- Closes the left side of a rover's panel deck round a sliding solar stage, and ties the deck's two cross beams.
- Datum: the deck's middle, on the underside of its tray; u forward, v left, w up.
- Beams' tops at w = 89, with M3 threads at u = ±346.5, v = 275.
- The sliding stage passes outward at w = 61 to 83, u = ±343.5.
- A second stage parks behind the plate at w = 35 to 57, up to v = 289.
- The tray's side wall leans outward: its inner face stands at v = 295.9 at w = 31 and at 297.3 at w = 85, with a slot between these heights. Its narrow rim over the slot needs backing.
- A laminate of 676 x 566, centred, is bonded on top.
- A 0.75 wire rope ends at u = 255, w = 86, and pulls inward with up to 150 N.
- A switching strip 12 high needs a land under the moving stage. Its 3 mm lead goes inward over the slot's lower edge at u = -338.
- Splashed; 50 a year.

Only half of the tray's slot is used on this side, so the plate must open for one stage and shut off the rest. It is an angle of 1.5 mm 5052 sheet, 732 mm long. The upright wall reaches from w = 33 to 90.5, and the flange runs inward to v = 265.

A window 690 mm long, from w = 57 to 83.8, passes the stage with 1.5 mm at each end and 0.8 above. The 24 mm of wall below it is the land for the switching strip, and covers the parked stage. Under the wall only about 2 mm of the slot stays open, too little for the strip's 3 mm lead. A notch in the plate's lower edge at u = -338, 6 mm wide and 4 mm high, makes that 6 mm; its edges are smoothed, so that they don't chafe the lead.

The flange lies on both beams and carries the laminate, which stiffens it once bonded. That matters because the rope pulls on the narrow strip over the window. Its 1 mm eye sits at w = 86, close under the flange, with the rope's swaged end outside. The same strip backs the tray's rim through a bead of adhesive.

Six windows lighten the flange. One fold, drilled holes and paint finish it.

The part in CadQuery (millimetres):

```python
"""Left side plate."""

import cadquery as cq

CLEAR = {2: 2.4, 3: 3.4, 4: 4.5, 5: 5.5, 6: 6.6}  # clearance holes
WING_TOP = (57, 83)  # tops of the right and the left inner stage
SILL_LAP = 3
WING_BEAM_U = (344, 349)
WING_BEAM_W = (34.5, 89)
SIDE_PLATE_V, SIDE_PLATE_U, SIDE_PLATE_T, SIDE_PLATE_SCREW_V = (265, 295), 366, 1.5, 275
SIDE_PLATE_WINDOWS = [(u - 40, u + 40, 272, 286) for u in range(-250, 251, 100)]  # in its flange
STAGE_H = 22
CORD_U = 255
EYE_H = 3


def block(xs, ys, zs):
    """A box between two values on each axis."""
    size = [b - a for a, b in (xs, ys, zs)]
    centre = tuple((a + b) / 2 for a, b in (xs, ys, zs))
    return cq.Workplane("XY").box(*size).translate(centre)


LIP_U = sum(WING_BEAM_U) / 2
SIDE_PLATE_W = WING_TOP[0] - STAGE_H - 2  # lower edge
SILL_W = WING_TOP[1] - STAGE_H - 1
WING_WINDOW = (-WING_BEAM_U[0] - 1, WING_BEAM_U[0] + 1, SILL_W - SILL_LAP, WING_TOP[1] + 0.8)
LEAD_NOTCH = (-341, -335, SIDE_PLATE_W - 4, SIDE_PLATE_W + 4)  # in the left plate's lower edge, for the switching strip's lead; smooth its edges
LEDGE_W = WING_BEAM_W[1] + SIDE_PLATE_T  # top of both side plates, under the fixed laminate

t = SIDE_PLATE_T
v0, v1 = SIDE_PLATE_V

# sheet folded square, with an inner radius of t
piece = (
    cq.Workplane("YZ")
    .moveTo(v0, LEDGE_W)
    .lineTo(v1 - 2 * t, LEDGE_W)
    .tangentArcPoint((2 * t, -2 * t))
    .lineTo(v1, SIDE_PLATE_W)
    .lineTo(v1 - t, SIDE_PLATE_W)
    .lineTo(v1 - t, LEDGE_W - 2 * t)
    .tangentArcPoint((-t, t))
    .lineTo(v0, LEDGE_W - t)
    .close()
    .extrude(SIDE_PLATE_U, both=True)
)

for x0, x1, z0, z1 in (WING_WINDOW, LEAD_NOTCH):
    piece = piece.cut(block((x0, x1), (v1 - 2 * t, v1 + t), (z0, z1)).edges("|Y").fillet(1))

for x0, x1, y0, y1 in SIDE_PLATE_WINDOWS:
    piece = piece.cut(block((x0, x1), (y0, y1), (LEDGE_W - 2 * t, LEDGE_W + t)).edges("|Z").fillet(5))

screws = (
    cq.Workplane("XY", origin=(0, SIDE_PLATE_SCREW_V, LEDGE_W))
    .pushPoints([(LIP_U, 0), (-LIP_U, 0)])
    .circle(CLEAR[3] / 2)
    .extrude(-3)
)

# a ferrule is swaged on the cord outside it
cord_eye = cq.Workplane("XZ", origin=(CORD_U, v1, WING_TOP[1] + EYE_H)).circle(0.5).extrude(3)

result = piece.cut(screws).cut(cord_eye)
```
